The top of a pipetting instrument needs a lid over its belt drive and its radio, which must not be screened. Origin: the top plate's upper face, in the middle of the channels; x is forward.

- The covers below are 299 x 170 mm, from x = -242 to 57, with 20 mm corners.
- Four drive screws end 27 mm up, at (±27, ±64). Their pulleys are 33 mm across, up to 13 mm high.
- The rear cover's upper M4 screws enter both flanks of the plate at x = -205 and -72, 4.5 mm down. Between cover and plate there is a pocket there, 2 mm deep and 21 mm wide; these screws should hold the lid too.
- A charging dock stands on the lid, with screw bosses at (-106, ±42) and (39.5, ±42). Its cable comes down at (-100, -26) and runs to the rear.

24 V electronics lie beneath. 300 a year.

A radio under the lid rules out metal, and electronics call for a flame-retardant grade, so it is moulded in ABS V0. A mould also forms tabs, ribs and bosses in one piece.

- **Shell:** 299 x 170 x 34.5 mm, walls and ceiling 3 mm, 1° of draft. The ceiling's underside is 31.5 mm up, 4.5 mm above the drive screws. The side walls still clear the pulleys by about 1 mm.
- **Tabs:** four, 14 mm wide and 2 mm thick, reach 9.5 mm down into the pockets. The rear cover's upper screws pass through 4.5 mm holes in them, so the lid needs no screws of its own there.
- **Ribs:** two, 1.6 mm thick and 5 mm deep, stiffen the wide rear part.
- **Dock:** four 3.4 mm holes for its screws and a slot of 24 x 12 mm for its cable. Two bosses under the ceiling take the cable's clips.

CAD program (FreeCAD, mm):

```python
"""Cap. The rear cover's upper screws pass through its tabs."""

import FreeCAD as App
import Part
from FreeCAD import Vector
from math import cos, radians, sin, tan

CLEAR = {2.5: 2.9, 3: 3.4, 4: 4.5, 5: 5.5}
REAR, FRONT, HALF, CORNER, SHEET = -242, 57, 85, 20, 1.5
INSIDE = HALF - SHEET
CAP_H, SHELL, CAP_EDGE, DRAFT = 34.5, 3, 2.5, 1
TOP_Z = 403
TOP_T = 10
CAP_Z = TOP_Z + TOP_T
TOP_COVER_SCREWS = [(-205, 408.5), (-72, 408.5)]
TAB_W, TAB_T = 14, 2


def both_sides(xs, y):
    return [(x, side * y) for side in (1, -1) for x in xs]


BOSS_DEPTHS = {-106: 11, 39.5: 15}  # x of a pair of the dock's bosses, and how deep they are cored
HUMP_SCREWS, BOSS_D, BOSS_HOLE = both_sides(BOSS_DEPTHS, 42), 5.8, 2.3
CABLE_HOLE, CAP_CABLE_HOLE = 12, (-100, -26)
CABLE_CLIP = 3.2
CLIP_TAB = 5
DOCK_CLIPS, CLIP_BOSS_H = [(x, CAP_CABLE_HOLE[1]) for x in (-125, -185)], 8
UP = Vector(0, 0, 1)
DOWN = Vector(0, 0, -1)


def moved(points, du=0, dv=0):
    return [(u + du, v + dv) for u, v in points]


def clip_screws(spots, bore, side):
    """The screws of the cable clips at these spots, with their tabs toward this side in y."""
    return moved(spots, dv=side * (bore / 2 + CLIP_TAB))


def rounded(z, r, sweep, corners):
    """A closed wire of arcs about (x, y, start angle), joined by straight lines."""
    arcs = []
    for x, y, start in corners:
        angles = [radians(start + part * sweep) for part in (0, 0.5, 1)]
        arcs.append([Vector(x + r * cos(a), y + r * sin(a), z) for a in angles])
    edges = []
    for k, arc in enumerate(arcs):
        edges.append(Part.Arc(*arc).toShape())
        edges.append(Part.LineSegment(arc[2], arcs[(k + 1) % len(arcs)][0]).toShape())
    return Part.Wire(edges)


def span(z, x0, x1, y0, y1, r=0):
    """A rectangle between limits, with rounded corners."""
    if r:
        return rounded(z, r, 90, [(x0 + r, y0 + r, 180), (x1 - r, y0 + r, 270),
                                  (x1 - r, y1 - r, 0), (x0 + r, y1 - r, 90)])
    return Part.makePolygon([Vector(x0, y0, z), Vector(x1, y0, z), Vector(x1, y1, z),
                             Vector(x0, y1, z), Vector(x0, y0, z)])


def drafted(z, height, taper, x0, x1, y0, y1, r=0):
    """A block from this level, narrowing by the taper along its height."""
    d = abs(height) * tan(radians(taper))
    end = span(z + height, x0 + d, x1 - d, y0 + d, y1 - d, r - d if r else 0)
    return Part.makeLoft([span(z, x0, x1, y0, y1, r), end], True, True)


def drafted_at(z, height, taper, x, y, length, width):
    """The same about a centre."""
    return drafted(z, height, taper, x - length / 2, x + length / 2, y - width / 2, y + width / 2)


def fillet_top(block, z, r):
    return block.makeFillet(r, [e for e in block.Edges if all(v.Z > z - 0.01 for v in e.Vertexes)])


def cap_skin():
    skin = drafted(0, CAP_H, DRAFT, REAR, FRONT, -HALF, HALF, CORNER)
    return fillet_top(skin, CAP_H, CAP_EDGE)


def cable_slot(z, width):
    x, y = CAP_CABLE_HOLE
    return rounded(z, width / 2, 180, [(x + CABLE_HOLE / 2, y, -90), (x - CABLE_HOLE / 2, y, 90)])


def cap_moulding():
    """Four tabs reach down behind the rear cover."""
    ceiling = CAP_H - SHELL
    cavity = drafted(0, ceiling, DRAFT, REAR + SHELL, FRONT - SHELL, SHELL - HALF, HALF - SHELL, CORNER - SHELL)
    cap = cap_skin().cut(fillet_top(cavity, ceiling, 1))

    # stiffening ribs
    added = [drafted_at(ceiling, -5, DRAFT, x, 0, 1.6, 2 * HALF - 1.5 * SHELL) for x in (-215, -160)]

    # for the dock's cable
    slot = Part.makeLoft([cable_slot(ceiling, CABLE_HOLE),
                          cable_slot(CAP_H, CABLE_HOLE - 2 * SHELL * tan(radians(DRAFT)))], True, True)
    cap = cap.cut(slot)

    # bosses for that cable's clips
    for x, y in clip_screws(DOCK_CLIPS, CABLE_CLIP, -1):
        base = Vector(x, y, ceiling)
        boss = Part.makeCone(BOSS_D / 2 + CLIP_BOSS_H * tan(radians(DRAFT)), BOSS_D / 2, CLIP_BOSS_H, base, DOWN)
        bore = Part.makeCone((BOSS_HOLE - 0.1) / 2, (BOSS_HOLE + 0.1) / 2, CLIP_BOSS_H, base, DOWN)
        added.append(boss.cut(bore))

    # tabs
    for x, y in both_sides([x for x, _ in TOP_COVER_SCREWS], INSIDE - TAB_T / 2):
        added.append(drafted_at(0, 0.5 - TOP_T, 0.6 * DRAFT, x, y, TAB_W, TAB_T))
        added.append(drafted_at(0, ceiling, -DRAFT, x, y, TAB_W, TAB_T))
    cap = cap.multiFuse(added).removeSplitter()

    holes = [Part.makeCylinder(CLEAR[3] / 2, SHELL, Vector(x, y, ceiling), UP) for x, y in HUMP_SCREWS]
    return cap.cut(holes)


moulding = cap_moulding()
screw_holes = [
    Part.makeCylinder(CLEAR[4] / 2, TAB_T, Vector(x, side * INSIDE, z), Vector(0, -side, 0))
    if False else
    Part.makeCylinder(CLEAR[4] / 2, TOP_T, Vector(x, side * INSIDE, z), Vector(0, -side, 0))
    for side in (1, -1)
    for x, z in moved(TOP_COVER_SCREWS, dv=-CAP_Z)
] if False else [
    Part.makeCylinder(CLEAR[4] / 2, TAB_T, Vector(x, side * INSIDE, z), Vector(0, -side, 0))
    for side in (1, -1)
    for x, z in moved(TOP_COVER_SCREWS, dv=-CAP_Z)
]

result = moulding.cut(screw_holes)
Part.show(result)
```
